At the bottom of the steering line, a universal joint drives the steering rack. Please design the half that fits the rack's stub; 20,000 a year.

The stub is 18 mm, with 34 serrations of module 0.5 and a pressure angle of 25°. Its end lies 25 mm from the joint's centre. A groove round it, 10 mm long and 13.4 mm across at the floor, is centred at 37 mm. An M8 bolt through that groove must both grip the stub and keep the yoke from coming off. It is tightened in the vehicle, from one side only.

The joint has a cross 39 mm long in four closed needle cups of 16 mm, 42 mm over the pair. The mating yoke's corners turn at a radius of about 26 mm, and the joint bends up to 25°. It passes 150 N m, close to the ground, in mud and water.

The groove's place sets the hub. With the bolt at 37 mm, a hub ending at 47 mm still has a full lug round the bolt and teeth on both sides of the groove. About 10 mm of teeth engage, and 150 N m presses them with some 58 MPa.

At 25° the mating yoke's corners reach 21 mm from the centre, so a throat 23 mm deep leaves 2 mm.

The piece is forged in S355, parted through the middle with drafted, rounded arms, then painted. The steel stays unhardened because each needle cup is held by four lugs staked from the eye's rim. The arms open toward the tips so that the cross can be tilted in.

A 2 mm slit lets the hub close on the stub. For one-sided tightening, the far ear is tapped M8 and the near one has a 9 mm hole and a flat 19 mm seat. The hole breaks into the bore, so the bolt sits in the groove.

CAD program (FreeCAD, mm):

```python
"""Pinch yoke."""

import FreeCAD as App
import Part
from FreeCAD import Vector
from math import cos, degrees, hypot, pi, radians, sin, tan

MODULE, TEETH, FLANK = 0.5, 34, 25
SPLINE_D = 18
SPLINE_BORE = 16.2
SPLINE_PLAY = 0.08
SPLINE_MOUTH = 19.5
SPLINE_LEAD = 2
CUP_D, CUP_SPAN = 16, 42
STAKES, STAKE_ARC, STAKE_W = 4, 26, 0.7
YOKE_W, YOKE_GAP, EYE_R, DRAFT, EDGE_R, STOCK = 45, 29, 12.5, 3.5, 1.5, 1.5
SPOT_D, SPOT_Y, EYE_LEAD = 20, 21.8, 0.4
FLARE_X, FLARE = -2, 18  # the arms open toward their tips to let the cross in
SLEEVE_L = 62
PINCH_L = 47
CLAMP_D = 26
LUG_R = 9
BOLT_OFFSET = 11
SEAT_Y = 11
SEAT_D = 19
SLIT = 2
BOLT_D = 8
BOLT_CLEAR = 9
PINCH_BOLT_X = 37

ORIGIN = Vector(0, 0, 0)
X, Y, Z = Vector(1, 0, 0), Vector(0, 1, 0), Vector(0, 0, 1)


def bends(corners, inset=0.0, z=0.0):
    """Start, middle and end of the round at each corner (x, y, radius), anticlockwise, with the outline moved in by inset."""
    if sum(a[0] * b[1] - b[0] * a[1] for a, b in zip(corners, corners[1:] + corners[:1])) < 0:
        corners = corners[::-1]
    points = [Vector(x, y, z) for x, y, _ in corners]
    rounds = []
    for i, (_, _, radius) in enumerate(corners):
        corner = points[i]
        back = (points[i - 1] - corner).normalize()
        ahead = (points[(i + 1) % len(points)] - corner).normalize()
        half = back.getAngle(ahead) / 2
        between = (back + ahead).normalize()
        shift = inset if back.cross(ahead).z < 0 else -inset
        corner = corner + between * (shift / sin(half))
        if radius:
            radius = radius - shift
        start = corner + back * (radius / tan(half))
        middle = corner + between * (radius / sin(half) - radius)
        end = corner + ahead * (radius / tan(half))
        rounds.append((start, middle, end))
    return rounds


def outline(rounds):
    """A face bounded by rounds and the straight lines between them."""
    edges = []
    for i, (start, middle, end) in enumerate(rounds):
        if start != end:
            edges.append(Part.Arc(start, middle, end).toShape())
        edges.append(Part.LineSegment(end, rounds[(i + 1) % len(rounds)][0]).toShape())
    return Part.Face(Part.Wire(edges))


def drafted(corners, height):
    """A solid standing on the xy plane whose walls lean in by the draft."""
    lower = bends(corners)
    upper = bends(corners, height * tan(radians(DRAFT)), height)
    faces = [outline(lower), outline(upper)]
    for i, (start, middle, end) in enumerate(lower):
        top_start = upper[i][0]
        faces.append(Part.Face(Part.makePolygon([lower[i - 1][2], start, top_start, upper[i - 1][2], lower[i - 1][2]])))
        if start != end:
            centre = Part.Arc(start, middle, end).toShape().Curve.Center
            a, b = start - centre, end - centre
            line = Part.LineSegment(start, top_start).toShape()
            faces.append(line.revolve(centre, a.cross(b).normalize(), degrees(a.getAngle(b))))
    return Part.makeSolid(Part.makeShell(faces))


def crosswise(corners, reach):
    """A prism along y, from -reach to reach, through corners (x, z, radius)."""
    face = outline(bends(corners)).rotated(ORIGIN, X, 90)
    return face.translated(Vector(0, -reach, 0)).extrude(Vector(0, 2 * reach, 0))


def both_sides(corners):
    """Corners on one side of the x axis, and their images on the other."""
    return corners + [(x, -y, r) for x, y, r in reversed(corners) if y]


def serration(play=0.0):
    """The outline of the shaft's teeth; with play, of the broached bore."""
    pitch_r = MODULE * TEETH / 2
    low, high = (SPLINE_BORE / 2, SPLINE_D / 2 + 1.5 * play) if play else (pitch_r - 1.25 * MODULE, SPLINE_D / 2)
    half = lambda r: (pi * MODULE / 4 + play / 2 - (r - pitch_r) * tan(radians(FLANK))) / pitch_r
    flanks = [(low, -half(low)), (high, -half(high)), (high, half(high)), (low, half(low))]
    return [(r * cos(a + 2 * pi * k / TEETH), r * sin(a + 2 * pi * k / TEETH)) for k in range(TEETH) for r, a in flanks]


def turned(profile, arc=360):
    """A solid of revolution about z through points (radius, z)."""
    points = [Vector(r, 0, z) for r, z in profile]
    return Part.Face(Part.makePolygon(points + points[:1])).revolve(ORIGIN, Z, arc)


def fork_forging(shoulder, floor, high):
    """Two drafted arms with round eyes. shoulder: the back in plan; floor: depth of the throat; high: half the height of the back."""
    w, g, tip = YOKE_W / 2, YOKE_GAP / 2, -EYE_R - 2
    plan = drafted(
        both_sides([(floor, g, 11), (FLARE_X, g, 6), (tip, g + (FLARE_X - tip) * tan(radians(FLARE)), 0), (tip, w, 0), *shoulder]),
        high + 1,
    )
    side = crosswise(
        [(-EYE_R, -1, 0), (-EYE_R, EYE_R, EYE_R), (6, EYE_R, 20), (floor - 4, high, 20), (SLEEVE_L, high, 0), (SLEEVE_L, -1, 0)],
        YOKE_W,
    )
    part = plan.common(side)

    def faces_up(face):
        u0, u1, v0, v1 = face.ParameterRange
        return face.CenterOfMass.z > 1 and abs(face.normalAt((u0 + u1) / 2, (v0 + v1) / 2).z) > 0.5

    top_edges = [e for f in part.Faces if faces_up(f) for e in f.Edges]
    rim = [e for e in top_edges if sum(e.isSame(other) for other in top_edges) == 1 and e.CenterOfMass.z > 1]
    half = part.makeFillet(EDGE_R, rim)
    return half.fuse(half.mirror(ORIGIN, Z))


def round_hub(start, end, d):
    """A round along x whose ends are drafted from the parting."""
    lean = d / 2 * tan(radians(DRAFT))
    bar = Part.makeCylinder(d / 2, 3 * end, Vector(0, 0, -1.5 * end)).rotated(ORIGIN, Y, 90)
    hub = crosswise(
        both_sides([(start - lean, 0, 0), (start + lean, d, 0), (end - lean, d, 0), (end + lean, 0, 0)]), d
    ).common(bar)
    return hub.makeFillet(EDGE_R, [e for e in hub.Edges if not isinstance(e.Curve, Part.Line)])


def clamp_forging(fork, start, length, bolt_x):
    """A fork with a round hub and the lug of the pinch bolt."""
    lug_side = crosswise(
        [(-LUG_R - 1.2, 0, 0), (LUG_R + 1.2, 0, 0), (LUG_R - 0.5, BOLT_OFFSET + LUG_R, LUG_R - 0.5), (0.5 - LUG_R, BOLT_OFFSET + LUG_R, LUG_R - 0.5)],
        CLAMP_D,
    )
    x, y = LUG_R + 3, (CLAMP_D - 0.4) / 2
    lug = drafted([(-x, -y, 0), (x, -y, 0), (x, y, 0), (-x, y, 0)], BOLT_OFFSET + LUG_R + 1).common(lug_side)
    lug = lug.makeFillet(EDGE_R, [e for e in lug.Edges if e.CenterOfMass.z > 1 and abs(e.CenterOfMass.y) > 1])

    def at_root(edge):
        """Whether an edge runs where the hub leaves the fork."""
        p = edge.valueAt((edge.FirstParameter + edge.LastParameter) / 2)
        return start < p.x < start + 5 and abs(hypot(p.y, p.z) - CLAMP_D / 2) < 0.01

    part = fork.fuse(round_hub(start, length + STOCK, CLAMP_D))
    part = part.makeFillet(4, [e for e in part.Edges if at_root(e)])
    return part.fuse(lug.translated(Vector(bolt_x, 0, 0)))


def pinch_yoke_forging():
    return clamp_forging(fork_forging([(18, YOKE_W / 2, 14), (30, 9, 4)], 23, 13.5), 25, PINCH_L, PINCH_BOLT_X)


def bored(forging, hub):
    """A yoke with its eyes spot-faced, chamfered and reamed in line, and the section hub cut through its hub."""
    r = CUP_D / 2
    eye = turned([(0, 0), (r, 0), (r, SPOT_Y - EYE_LEAD), (r + EYE_LEAD, SPOT_Y), (SPOT_D / 2, SPOT_Y), (SPOT_D / 2, YOKE_W), (0, YOKE_W)])
    points = [Vector(CUP_D, y, z) for y, z in hub]
    broach = Part.Face(Part.makePolygon(points + points[:1])).extrude(Vector(SLEEVE_L, 0, 0))
    return forging.cut(eye.rotated(ORIGIN, X, 90)).cut(eye.rotated(ORIGIN, X, -90)).cut(broach)


def clamp_yoke(forging, length, bolt_x, slit=SLIT):
    end = Part.makeBox(SLEEVE_L, 4 * CLAMP_D, 4 * CLAMP_D, Vector(length, -2 * CLAMP_D, -2 * CLAMP_D))
    # lead-in for the stub
    lead = Part.makeCone(SPLINE_MOUTH / 2 - SPLINE_LEAD, SPLINE_MOUTH / 2, SPLINE_LEAD, Vector(length - SPLINE_LEAD, 0, 0), X)
    slot = Part.makeBox(SLEEVE_L, slit, CLAMP_D, Vector(CUP_D, -slit / 2, 0))
    part = bored(forging, serration(SPLINE_PLAY)).cut(end).cut(lead).cut(slot)

    # one ear is tapped M8, the other clear; the bolt breaks into the bore to lie in the stub's groove
    part = part.cut(Part.makeCylinder(BOLT_D / 2, 2 * CLAMP_D, Vector(bolt_x, -CLAMP_D, BOLT_OFFSET), Y))
    part = part.cut(Part.makeCylinder(BOLT_CLEAR / 2, CLAMP_D, Vector(bolt_x, 0, BOLT_OFFSET), Y))
    return part.cut(Part.makeCylinder(SEAT_D / 2, CLAMP_D - SEAT_Y, Vector(bolt_x, SEAT_Y, BOLT_OFFSET), Y))


yoke = clamp_yoke(pinch_yoke_forging(), PINCH_L, PINCH_BOLT_X)

r, top, w = CUP_D / 2, CUP_SPAN / 2, STAKE_W
dent = [(r - 0.1, top + 0.2), (r + w, top + 0.2), (r + w, YOKE_W / 2), (r - 0.1, YOKE_W / 2)]
lug = [(r + 0.3, top + 0.02 - w), (r, top + 0.02 - w), (r - w, top + 0.02), (r - w, top + 0.2), (r + 0.3, top + 0.2)]


def stakes(profile):
    """A profile turned over the arc of each stake, in both eyes."""
    stake = turned(profile, STAKE_ARC)
    return [
        stake.rotated(ORIGIN, Z, 45 - STAKE_ARC / 2 + 360 / STAKES * k).rotated(ORIGIN, X, tilt)
        for tilt in (90, -90)
        for k in range(STAKES)
    ]


for stake in stakes(dent):
    yoke = yoke.cut(stake)
for stake in stakes(lug):
    yoke = yoke.fuse(stake)

result = yoke.removeSplitter()
Part.show(result)
```
